The cable end of a pump plug is closed by a clamp body that screws on and squeezes a rubber gland. This part lies between the two.
- Gland: a flange 28 mm across, with a 23 mm sleeve that passes through this part. The rubber must not be twisted or nipped while the body turns.
- Cup round the flange: a metal rim from 29.5 to 32 mm diameter. The flange stands 0.7 mm proud of it until the clamp is tight; then the body must press on the rim through this part, metal on metal.
- Clamp body: die-cast zinc, with a 33 mm bore and a flat floor that has a 24.4 mm hole for the gland's sleeve.
- Thickness available: 1.5 mm.
- Cleanroom air, 0 to 60 C.
- 2,000 a year.

Without a loose ring, the zinc body would turn directly on the rubber and drag it round. A flat stainless ring lets the body slide on metal while the gland stays still. Stainless needs no plating, which this rubbing would wear.

The ring is laser-cut from 1.5 mm sheet, as 2,000 a year need no blanking tool. It is tumbled afterwards, because a burr would cut the gland.

The outside is 32 mm: it covers the whole rim of the cup and clears the body's bore by 0.5 mm all round. The 23.5 mm hole leaves 0.25 mm round the gland's sleeve, where the body's own hole would leave 0.7 mm for the squeezed rubber to creep into. The body's floor backs the ring everywhere except for the innermost 0.5 mm, so 1.5 mm is stiff enough.

The model, in CadQuery:

```python
"""Compression ring."""

import cadquery as cq

EDGE = 0.5
SHEET = 1.5
SKIRT_D = 32
GLAND_SLEEVE = 23

inside = GLAND_SLEEVE + EDGE
outside = SKIRT_D
thickness = SHEET

result = (
    cq.Workplane("XY")
    .circle(outside / 2)
    .circle(inside / 2)
    .extrude(thickness)
)
```
